One robot arm joint is wired through an opening in its housing, which then has to be shut against rain and knocks. We need the cover, 60 a year.

Its seat is flat. A rubber gasket, 1 mm thick, lies between and should be pressed to 0.8. The gasket's outline is a circle of 55 mm radius, drawn out along x to a straight edge 50 mm long at x = 66. The opening in it is 86 mm across, on the circle's centre. The seat cuts the housing at a slant of 20°, so it is the same shape stretched along x: from the same centre it runs from x = -58.5 to a straight edge at x = 70.2, and its opening is an oval, 91.5 mm along x and 86 mm across.

M3 threads, 6 mm deep, from the same centre:
- at radius 49: 100° and 260°
- at radius 49.6: 155° and 205°
- at x = 60, y = ±17

The joint swings close to packages, straps and cables that could snag. The cover comes off whenever the wiring is serviced. Nothing limits its height apart from that.

The seat is flat and the cover carries no load, so a flat plate does the job. What sets its thickness is the gasket. Between the screws at x = 60 and those at 100° and 260° lie 75 mm without a fastening, and a thin sheet would bow up there and leak. I take 3.04 mm of 6061 aluminium. That also leaves metal under the countersinks, which are about 1.7 mm deep.

The heads are countersunk so that none stands proud to catch a strap. The outline follows the gasket, which keeps it covered to its edge; at the straight edge about 4 mm of the seat stay bare. The rim runs round at 55 mm radius with no ear on it: one that reached 65 mm from the centre would stand 10 mm past the rim, where a strap could catch, and would hold nothing.

The plate is laser cut. The six holes are then drilled and countersunk in a jig, because a countersunk head centres itself and does not forgive a hole out of place. It is anodised black.

The part in CadQuery (millimetres):

```python
"""Shoulder hub cover."""

import math
import cadquery as cq

CLEARANCE = {2: 2.4, 2.5: 2.9, 3: 3.4, 4: 4.5, 5: 5.5, 6: 6.6, 8: 9}
SHEET = 3.04
HUB_COLLAR = 78
COLLAR_LENGTH = 12
HUB_R = 55
HUB_ROOM = 86


def polar(radius, angles, centre=(0, 0)):
    return [(centre[0] + radius * math.cos(math.radians(a)), centre[1] + radius * math.sin(math.radians(a))) for a in angles]


def teardrop(radius, flat, half_flat, plane="XY"):
    """A circle drawn out along x to a flat."""
    angle = math.degrees(math.atan2(half_flat, flat) + math.acos(radius / math.hypot(flat, half_flat)))
    upper, lower = polar(radius, (angle, -angle))
    return (
        cq.Workplane(plane)
        .moveTo(*upper)
        .threePointArc((-radius, 0), lower)
        .lineTo(flat, -half_flat)
        .lineTo(flat, half_flat)
        .close()
    )


def slant_screws(radius, flat):
    return polar(radius, (100, 260)) + [(flat - 6, y) for y in (-17, 17)] + polar(radius + 0.6, (155, 205))


def joint_cover(radius, collar, room):
    flat = collar - COLLAR_LENGTH
    return (
        teardrop(radius, flat, 25)
        .extrude(SHEET)
        .faces(">Z")
        .workplane(origin=(0, 0, SHEET))
        .pushPoints(slant_screws((radius + room / 2) / 2, flat))
        .cskHole(CLEARANCE[3], 2.24 * 3, 90)  # ISO 10642
    )


result = joint_cover(HUB_R, HUB_COLLAR, HUB_ROOM)
```
